Two thin aluminium bars lie one above the other and share a pivot at one end. The lower one goes on to a pen's wrist. The upper one is shorter, and it has to press on the lower one through a small strut near its free end. That strut is the part wanted.

- Gap between the bars: 12.0 mm.
- The upper bar is 3.04 mm thick and 8.4 wide there, with a reamed 3.0 hole. Nothing may stand out above it.
- The lower bar is plain at that place and may not be drilled.
- Force: up to about 5 N, in compression, while the pen writes; none while it is lifted.
- The strut must stay in place when the lever is taken apart, and must not scratch the lower bar's black finish.
- It moves with the pen, so keep it light.
- 150 a year.

The strut only has to push, so it is fixed at one end and merely stands on the other. Acetal is light and doesn't scratch the anodised bar.

It is turned from rod 4.4 across, which leaves 2 of the upper bar's width on each side. The body is 12.0 long, exactly the gap. Its upper end steps down to a spigot of 3.06, which presses into the 3.0 hole with 0.06 of interference. The spigot is 2.8 long with a tapered tip, so it ends just below the bar's upper face. The shoulder around it, 0.7 wide, carries the force.

The foot is chamfered to 3.2. At 5 N the pressure on it is 5/8 = 0.6 MPa, far below what acetal bears.

The model, in OpenSCAD:

```openscad
// Peg. Strut between the two lift bars.

$fn = 96;

LINK = 3.04;
LOW_ARM_Z = 4.5;
BALL_W = 5;
LEFT_POST = 4;
LEFT_ELBOW_Z = LOW_ARM_Z + LEFT_POST + BALL_W / 2;
LEFT_FOREARM_Z = LEFT_ELBOW_Z - LINK / 2;
SHIM = 0.5;
WRIST_Z = LEFT_FOREARM_Z + LINK + SHIM;
SLEEVE_L = 14.5;
LIFT_SPACER = 3.5;
PEG_D = 4.4;
WRIST_BALL_Z = WRIST_Z + 8 + SLEEVE_L + BALL_W / 2;
LOW_BAR_Z = WRIST_BALL_Z - LINK / 2;
LIFT_ARM_Z = LOW_BAR_Z + LINK + LIFT_SPACER;
HIGH_BAR_Z = LIFT_ARM_Z + 5 + LIFT_SPACER;

// A solid of revolution about Z through corners [radius, z].
module turned(corners) {
    rotate_extrude()
        polygon(corners);
}

gap = HIGH_BAR_Z - LOW_BAR_Z - LINK;

turned([
    [0, 0],
    [1.6, 0],
    [PEG_D / 2, 0.6],
    [PEG_D / 2, gap],
    [1.53, gap],
    [1.53, gap + 2.4],
    [1.2, gap + 2.8],
    [0, gap + 2.8]
]);
```
